- Backing behind the emergency stop button of an indoor mobile robot. It makes the button stand out from a dark blue hood and stiffens the hood round it.
- The hood's wall is 3.5 mm polyethylene with a 22.5 mm hole, the datum. The flat face round it reaches 38 mm to each side, 30 mm down and 54 mm up.
- The button has a 22 mm threaded neck, a 32 mm collar that bears on the outside, and a head 39 mm across. A ring nut pulls it tight from within.
- Above the head there must be room for a 25 mm high label.
- People strike the button with the palm, and rental use means often.
- 100 a year.

Polyethylene gives under a blow, and the button's collar bears on only a narrow ring round the hole. A metal sheet under the collar spreads the push over the face. I use 1.52 mm 5052 aluminium, cut by laser with its single 22.5 mm hole in the same cut. The button clamps it, so it needs no screws of its own.

It measures 66 by 74 mm with 4 mm corners, and stays at least 3 mm inside the flat all round. The hole sits 14 mm below the middle. That leaves 31 mm of plain surface above the head for the label. Powder coat sets it off against the blue hood and covers the cut edges. The coat is signal yellow, RAL 1003, over the whole plate, because IEC 60204-1 asks for yellow right behind the button. A white plate would need a yellow label round the button, and a usual 60 mm one would hang 7 mm over the plate's lower edge and leave only 21 mm for the 25 mm label above.

The part in CadQuery (millimetres):

```python
"""Stop plate, coated yellow all over as the stop button's background (IEC 60204-1)."""

import cadquery as cq

GAUGE_16 = 1.52
STOP_HOLE = 22.5
STOP_PLATE = (66, 74)
STOP_PLATE_OFF = 14

plate = (
    cq.Workplane("XY")
    .center(0, STOP_PLATE_OFF)
    .rect(*STOP_PLATE)
    .extrude(GAUGE_16)
    .edges("|Z")
    .fillet(4)
)
plate = plate.cut(cq.Workplane("XY").circle(STOP_HOLE / 2).extrude(GAUGE_16))  # IEC 60947-5-1, 22 mm

result = plate
```
